3,000 a year: the fixed counterface of a spring-applied motor brake. The friction disc is pressed against it with 1,218 N.

Zero is the face that meets the disc. The lining touches between 43 and 52.8 mm radius. The disc's boss, 70 mm across, comes through your middle to +3.5 mm and turns. Three spacers, 9 mm in diameter on a 58 mm radius and 120° apart, end at zero; M5 button-head screws pass through you into them. The rotor's end ring, 100 mm across, turns at +7.75 mm, and its magnets, 120 mm across, at +10.25.

A rubber dust ring stretches over your rim and the brake's body, which is 126 mm in diameter. Winding insulation begins at 65 mm radius. The face must be flat, since it helps set a 0.15 mm gap.

This is a flat ring, so it is laser-cut from S235 plate and ground on both faces to give the lining a flat, parallel counterface.

The outside is 126 mm, the same as the brake's body, so the dust ring fits both. The bore is 76 mm: it clears the turning boss by 3 mm and lies well inside the lining. Three 5.5 mm holes take the M5 screws.

At 4.4 mm thick the plate ends 3.35 mm short of the rotor's ring, and the screw heads stay about 3 mm clear of the magnets. Each third of the ring carries 406 N over a span of about 100 mm. Taken as a simple beam 25 mm wide, it sees 63 MPa. Its deflection lies between 0.03 mm with built-in ends and 0.14 mm with free ones. That adds to the gap the magnet must close, so it has to be measured on the first brakes.

The model, in CadQuery:

```python
"""Brake end plate."""

from math import cos, radians, sin
import cadquery as cq

CLEAR = {3: 3.4, 4: 4.5, 5: 5.5, 6: 6.6}  # clearance holes
YOKE_D = 126
BRAKE_R = 58
SPACER_ANGLE = 30
END_PLATE_T = 4.4
END_PLATE_BORE = 76


def polar(r, angle):
    return r * cos(radians(angle)), r * sin(radians(angle))


def circle_of(r, count, first=0):
    return [polar(r, first + 360 * k / count) for k in range(count)]


SPACERS = circle_of(BRAKE_R, 3, SPACER_ANGLE)

plate = (
    cq.Workplane("XY")
    .circle(YOKE_D / 2)
    .circle(END_PLATE_BORE / 2)
    .pushPoints(SPACERS)
    .circle(CLEAR[5] / 2)
    .extrude(END_PLATE_T)
)

result = plate
```
